The brush roller of a robot vacuum is driven by a small motor that runs at 10,500 rpm with 8 mN·m and stalls at 50 mN·m; this gear passes its torque on. Measured from the motor's mounting face, the 2.3 mm shaft carries a flat 0.4 mm deep from 7.3 mm to its tip at 11.5 mm, and the gearbox cover lies at 12 mm. The mating acetal wheel has 44 teeth of module 0.8, 20° pressure angle and a profile shift of −0.3, stands between 7.3 and 11.3 mm, and has its axis 22.4 mm from the shaft. It runs dry and should be quiet; 200,000 a year.

A centre distance of 22.4 mm at module 0.8 means 56 teeth in all, so this gear has 12. Twelve plain teeth at 20° would be undercut; a profile shift of +0.3 just avoids that and matches the wheel's −0.3, so the distance stays standard.

Acetal moulds to size with its bore, but the wheel is acetal too, and a dry pair of plain acetal squeaks and wears at the 5.3 m/s of these teeth. This gear must therefore be moulded in acetal filled with 20% PTFE, which runs dry and quietly against the plain wheel. At stall the teeth carry 0.05 / 0.0048 = 10 N over 4 mm of shared width, about 11 MPa at the root.

The gear is 4.2 mm long, as long as the flat and 0.2 mm more than the wheel. Its D-shaped bore is 2.26 mm, a press fit on the shaft, and the flat carries the torque. A cone at the mouth, 3 mm across, starts it on the shaft. The teeth are thinned by about 0.1 mm for running play. A single arc for each flank would stand up to 0.025 mm proud of the true involute and make the gear noisier, so each flank is the involute itself, down to the base circle 4.51 mm from the axis, and runs straight in from there to the root.

CAD program (OpenSCAD, mm):

```openscad
// Roller pinion.

$fn = 96;

ROLLER_1 = [0.8, 12, 44];
SHIFT = 0.3;
BACKLASH = 0.14;
HIGH_PLANE = [7.3, 11.3];
FLAT = 0.4;
eps = 0.01;

stage = ROLLER_1;
plane = [HIGH_PLANE[0], HIGH_PLANE[1] + 0.2];
shaft = 2.3;

function polar(r, angle) = r * [cos(angle), sin(angle)];

function around(count, start = 0) = [for (k = [0:count - 1]) start + 360 * k / count];

// Involute teeth of 20 degrees, the first on the x axis; below the base circle each flank runs straight in to the root.
module gear(size, teeth, shift, steps = 32) {
    pitch = size * teeth / 2;
    base = pitch * cos(20);
    tip = pitch + size * (1 + shift);
    root = pitch - size * (1.25 - shift);
    thick = size * (PI / 2 + 2 * shift * tan(20) - BACKLASH / 2 - 0.05);

    function involute(r) = sqrt(pow(r / base, 2) - 1) * 180 / PI - acos(base / r);
    function half(r) = thick / 2 / pitch * 180 / PI + involute(pitch) - involute(max(r, base));

    roll = sqrt(pow(tip / base, 2) - 1);  // the involute's angle of roll at the tip
    radii = [root, for (k = [0:steps]) base * norm([1, roll * k / steps])];
    last = len(radii) - 1;

    polygon([
        for (angle = around(teeth)) each [
            for (i = [0:last]) polar(radii[i], angle - half(radii[i])),
            for (i = [last:-1:0]) polar(radii[i], angle + half(radii[i]))
        ]
    ]);
}

// A chamfer at the mouth of a bore that runs up along z.
module lead_in(d, mouth, size = 0.4) {
    translate([0, 0, mouth - eps])
        cylinder(r1 = d / 2 + size + eps, r2 = d / 2 - size, h = 2 * size + eps);
}

// The section of a motor's shaft where a pinion or pulley sits.
module flatted(d) {
    difference() {
        circle(d = d);
        translate([d / 2 - FLAT, -d])
            square([d, 2 * d]);
    }
}

difference() {
    translate([0, 0, plane[0]])
        linear_extrude(plane[1] - plane[0])
            gear(stage[0], stage[1], SHIFT);
    translate([0, 0, plane[0] - eps])
        linear_extrude(plane[1] - plane[0] + 2 * eps)
            flatted(shaft - 0.04);
    lead_in(shaft - 0.3, plane[0], size = 0.5);
}
```
